- Joins a 3 mm steel shield to the underside of an aluminium block on a concrete crusher; the shield hangs square to the block's face.
- Datum: the middle of the fixing on the block. The block has two M6 threads at ±14 mm, 16 deep.
- The shield's back face lies 10 mm in front of that line. It has two 5.5 mm holes at ±28 mm, 10 mm below the block, for M5 × 12 screws.
- The M6 screws are 30 long, driven from below.
- Load: blows from falling rubble on the shield.
- The shield gets bent in use and is changed on site.
- Made 150 times a year.

The two faces to be joined are square to each other, and a piece of 20 mm square bar gives both without a bend or a weld. Its centre lies 10 mm below the block and 10 mm behind the shield, just where the holes ask for it.

It is sawn 80 mm long. Two 6.6 mm holes at ±14 mm take the M6 screws, which reach 10 mm into the aluminium. Two M5 threads at ±28 mm cross them at right angles. The 14 mm between them leaves about 8 mm of steel between the bores. The shield's screws hold in 9 mm of steel thread, so changing it doesn't wear the threads in the aluminium.

S235 is enough for so short a block. It is zinc-plated, since paint would clog the threads and chip under the screw heads.

The part in build123d (millimetres):

```python
"""Shield bar. The origin is the bar's centre, 10 mm below the middle of the fixing on the block; Z points up to the block."""

from build123d import *

SHIELD_BAR = 20
SHIELD_BAR_L = 80
SHIELD_SCREW_XS = (-28, 28)
SHIELD_BAR_XS = (-14, 14)
CLEAR = {3: 3.4, 4: 4.5, 5: 5.5, 6: 6.6, 8: 9, 10: 11, 12: 13.5}
HANG = (Align.CENTER, Align.CENTER, Align.MAX)


def holes(d, places, on=Plane.XY, depth=None):
    """Holes square to a plane: right through, or so deep below it."""
    with Locations(*[on.location * Pos(*place) for place in places]):
        Cylinder(d / 2, depth or 1200, align=HANG if depth else Align.CENTER, mode=Mode.SUBTRACT)


with BuildPart() as bar:
    Box(SHIELD_BAR_L, SHIELD_BAR, SHIELD_BAR)
    holes(CLEAR[6], [(x, 0) for x in SHIELD_BAR_XS])
    holes(5, [(x, 0) for x in SHIELD_SCREW_XS], Plane.XZ)

result = bar.part
```
